A frame of saw track slides through two carriages, each at the end of a swinging lever. This is the carriage body. Datum: the track's back face, on its centre line.

- Track: 83 mm wide; its rack stands up to 56 mm from the back.
- Lever: 80 mm wide flat at 82 mm, with M8 threads at ±44 mm along and ±24 mm across.
- Four vee rollers, 60 mm across, on 12 mm studs, 64.6 mm off the centre line. Each bears 4 kN along its axis.
- Drive gear: seats 68 mm off the centre line, 70 mm from the back; M8 screws at -45, -25 and -5 mm along, a 10 mm dowel at -60 mm. It runs on past the carriage's end, and from -68 to -120 mm along it is notched to 82.5 mm off the centre line. It pushes with 1.5 kN.
- Tipping moment along the track: 950 N·m.
- Should a roller slacken, the track may shift 3 mm sideways.
- At most 260 mm long. Two a year.

The tipping moment sets the roller spacing. At 190 mm, two rollers at each end take 950 / (2 x 0.19) = 2.5 kN each. Below 119 mm they would pass their 4 kN.

Between rack and lever there are 26 mm. A 24 mm plate fills them and leaves 2 mm over the rack. At the lever's screws it sees about 25 MPa, which suits 6061-T6, milled from both faces and anodised.

The stud holes lie 64.6 mm out, so the ends widen into lugs of 162 mm. The middle stays 136 mm wide, where the drive gear seats at 68 mm. The lever's screws enter from the track's side, with their heads sunk 11 mm to clear the track.

Two cheeks, 120 mm long, reach down between the rollers and stand 2.5 mm from the track's edges, which limits any sideways shift. The whole body is 236 mm long.

CAD program (CadQuery, mm):

```python
"""Lift carriage."""

import cadquery as cq

SLIP = 0.05
PITCH = {3: 0.5, 4: 0.7, 5: 0.8, 6: 1, 8: 1.25, 10: 1.5, 12: 1.75}  # ISO 261
TAP_DRILL = {3: 2.5, 4: 3.3, 5: 4.2, 6: 5, 8: 6.8, 10: 8.5, 12: 10.2}
CLEAR = {3: 3.4, 4: 4.5, 5: 5.5, 6: 6.6, 8: 9, 10: 11, 12: 13.5}  # ISO 273
COUNTERBORE = {3: 6.5, 5: 9.5, 6: 11, 8: 15}
VEE_Z = 42.5
CARRIAGE_X = (58, 82)
CARRIAGE_W = 136
CHEEKS = (28, 120, 24)
LIFT_L, LIFT_LUGS, LIFT_GEAR_Y = 236, (40, 162), -40
ROLLER_ROOT, ROLLER_PLACES, ROLLER_THREAD = 44, (-95, 95), 12
MOUNT_SCREWS, MOUNT_SINK = [(y, z) for y in (-44, 44) for z in (-24, 24)], 11
FOOT_X = 70
FOOT_SCREWS_Y = (-5, 15, 35)
FOOT_DOWEL, FOOT_DOWEL_Y = (10, 30), -20  # it keeps the pinion in mesh


def hole(*steps):
    """A stepped hole down from z = 0, as (diameter, depth); it ends in a drill's point."""
    points, top = [(0, 0)], 0
    for diameter, depth in steps:
        points += [(diameter / 2, -top), (diameter / 2, -depth)]
        top = depth
    points.append((0, -top - 0.3 * steps[-1][0]))
    return cq.Workplane("XZ").polyline(points).close().revolve(360, (0, 0, 0), (0, 1, 0))


def tapped(size, depth):
    return hole((size, depth), (TAP_DRILL[size], depth + 2 * PITCH[size]))


roller_places = [(y, side * (VEE_Z + ROLLER_ROOT / 2 + SLIP)) for y in ROLLER_PLACES for side in (-1, 1)]

(under, top), (low, length, width) = CARRIAGE_X, CHEEKS
waist, end, half, lug = LIFT_L / 2 - LIFT_LUGS[0], LIFT_L / 2, CARRIAGE_W / 2, LIFT_LUGS[1] / 2
side = [(-end, lug), (-waist, lug), (-waist, half), (waist, half), (waist, lug), (end, lug)]
plate = (
    cq.Workplane("YZ", origin=(under, 0, 0))
    .polyline(side + [(y, -z) for y, z in reversed(side)])
    .close()
    .extrude(top - under)
)
plate = plate.edges("|X").filter(lambda e: abs(e.Center().z) < half + 0.5).fillet(9)
plate = plate.edges("|X and (<Y or >Y)").fillet(12)
plate = (
    plate.edges("|X")
    .filter(lambda e: abs(e.Center().y) < waist + 0.5 and abs(e.Center().z) > lug - 0.5)
    .fillet(3)
)

cheek = (
    cq.Workplane("YZ", origin=(low, 0, half - width / 2))
    .rect(length, width)
    .extrude(under - low)
    .edges("|X and <Z")
    .fillet(5)
)
carriage = plate.union(cheek).union(cheek.mirror("XY"))

carriage = (
    carriage.copyWorkplane(cq.Workplane("YZ", origin=(top, 0, 0)))
    .pushPoints(roller_places)
    .hole(ROLLER_THREAD, top - under)
)
carriage = (
    carriage.copyWorkplane(cq.Workplane(cq.Plane((under, 0, 0), (0, 1, 0), (-1, 0, 0))))
    .pushPoints(MOUNT_SCREWS)
    .cboreHole(CLEAR[8], COUNTERBORE[8], MOUNT_SINK, top - under)
)
for y in FOOT_SCREWS_Y:
    carriage = carriage.cut(tapped(8, 20).translate((FOOT_X, LIFT_GEAR_Y + y, half)))
dowel = hole((FOOT_DOWEL[0], FOOT_DOWEL[1] / 2 + 2))
carriage = carriage.cut(dowel.translate((FOOT_X, LIFT_GEAR_Y + FOOT_DOWEL_Y, half)))

result = carriage
```
